Please design the cover for the belt drive on the left of a robot's wrist. Datum is the bend axis, on the fork's flat joint face.

Two pulleys, up to 26 mm across, turn on the axis and 105 mm behind it; their shafts stand 11 mm out of the face. The face is 92 mm high and ends in front in a nose of 40.6 mm radius about the axis. It has a 69 mm round recess on the axis, a motor recess 76 mm high from 79 to 131 mm behind, and a window 58 mm high from 74 to 196 mm behind, with a 24 mm high notch that runs on to 209 mm. All must be closed against sparks and dust.

The wrist works between beam flanges, so stay within 25 mm of the face. 400 a year, removed for belt changes.

Height is what costs here, since the wrist goes between beam flanges. The shafts need 11 mm; I give 13.5 mm inside and a 3.5 mm wall, so the cover stands 17 mm out and clears the shafts by 2.5 mm.

One long dome covers both pulleys and the belt. Its radius is 37.5 mm at the rear and 31 mm about the bend axis, and its edge is rounded to 5 mm so that it slides off a beam instead of catching.

The flange runs from the nose to 216 mm behind the axis, 7 mm past the notch, and is 92 mm high, so it closes the tall motor recess as well. Six M3 screws hold it, in pairs near the upper and lower edges, outside the openings.

I sand-cast it in aluminium A356, which stands sparks better than plastic and needs only a simple pattern at this volume. The dome has 6° of draft; the joint face is machined flat and the part painted. Flat faces alone let fine dust through, so the joint gets a film of sealant each time the cover is fitted.

The part in FreeCAD (millimetres):

```python
"""Left wrist cover."""

import math
import FreeCAD as App
import Part
from FreeCAD import Vector

CLEAR = {3: 3.4, 4: 4.5, 5: 5.5, 6: 6.6, 8: 9, 10: 11}
STOCK = 3  # how far the hollow is drawn on below the joint face, to pass through the 2 of stock there


def polar(r, angle):
    return r * math.cos(math.radians(angle)), r * math.sin(math.radians(angle))


NOSE_LEFT = 41
COVER_REAR = -170
COVER_R = 37.5
COVER_HIGH = 18
COVER_FLANGE, COVER_WALL, COVER_DRAFT = 3.5, 3.5, 6
LEFT_COVER_HOLES = [(x, y) for x in (COVER_REAR, -95) for y in (-42, 42)] + [(-22, -38.5), (-22, 38.5)]
LEFT_COVER_FLANGE = [(-216, -46, 45.9), (-38, -46, 60), (NOSE_LEFT - 0.5, -39, 38),
                     (NOSE_LEFT - 0.5, 39, 38), (-38, 46, 60), (-216, 46, 45.9)]
BLEND = 2


def outline(points, inset, z):
    """A wire at height z through counterclockwise points, moved in by inset; the third number rounds that corner."""
    arcs = []
    for i, (x, y, radius) in enumerate(points):
        before, after = points[i - 1], points[(i + 1) % len(points)]
        n1 = Vector(y - before[1], before[0] - x, 0).normalize()
        n2 = Vector(after[1] - y, x - after[0], 0).normalize()
        centre = Vector(x, y, z) - (n1 + n2) * (radius / (1 + n1.dot(n2)))
        middle = (n1 + n2).normalize()
        r = radius - inset
        arcs.append((centre + n1 * r, centre + middle * r, centre + n2 * r))
    edges = []
    for i, arc in enumerate(arcs):
        edges.append(Part.Arc(*arc).toShape())
        edges.append(Part.LineSegment(arc[2], arcs[(i + 1) % len(arcs)][0]).toShape())
    return Part.Wire(edges)


def oval(a, ra, b, rb, z):
    """Two circles and their outer tangents."""
    way = math.degrees(math.atan2(b[1] - a[1], b[0] - a[0]))
    open_by = math.degrees(math.acos((ra - rb) / math.hypot(b[0] - a[0], b[1] - a[1])))

    def at(c, r, angle):
        return Vector(c[0], c[1], z) + Vector(*polar(r, way + angle), 0)

    a1, a2 = at(a, ra, open_by), at(a, ra, -open_by)
    b1, b2 = at(b, rb, -open_by), at(b, rb, open_by)
    return Part.Wire([
        Part.Arc(a1, at(a, ra, 180), a2).toShape(),
        Part.LineSegment(a2, b1).toShape(),
        Part.Arc(b1, at(b, rb, 0), b2).toShape(),
        Part.LineSegment(b2, a1).toShape(),
    ])


def holes(points, d, z=0, depth=400):
    """Plain holes along z, centred on that height."""
    return [Part.makeCylinder(d / 2, depth, Vector(x, y, z - depth / 2)) for x, y in points]


def cover_dome(height, edge, wall):
    slope = math.tan(math.radians(COVER_DRAFT))
    low = -STOCK if wall else 0
    high = height - wall
    sections = []
    for z in (low, high):
        by = wall + z * slope
        sections.append(oval((COVER_REAR, 0), COVER_R - by, (0, 0), 31 - by, z))
    dome = Part.makeLoft(sections, True, True)
    rim = [e for e in dome.Edges if abs(e.CenterOfMass.z - high) < 0.001]
    return dome.makeFillet(max(edge - wall, 1.5), rim)


def cover_skin():
    """A shallow cast cover that stands on its joint face, with 2 of stock under it."""
    inset = (2 + COVER_FLANGE) * math.tan(math.radians(2))
    flange = Part.makeLoft([outline(LEFT_COVER_FLANGE, 0, -2),
                            outline(LEFT_COVER_FLANGE, inset, COVER_FLANGE)], True, True)
    skin = flange.fuse(cover_dome(COVER_HIGH - 1, 5, 0)).removeSplitter()
    flange_top = [f for f in skin.Faces
                  if isinstance(f.Surface, Part.Plane) and abs(f.CenterOfMass.z - COVER_FLANGE) < 0.001][0]
    dome_foot = min(flange_top.Wires, key=lambda w: w.BoundBox.XLength)
    return skin.makeFillet(BLEND, dome_foot.Edges)


shell = cover_skin().cut(cover_dome(COVER_HIGH - 1, 5, COVER_WALL))
shell = shell.cut(Part.makeBox(300, 120, 10, Vector(-240, -60, -10)))
shell = shell.cut(holes(LEFT_COVER_HOLES, CLEAR[3]))

result = shell.removeSplitter()
Part.show(result)
```
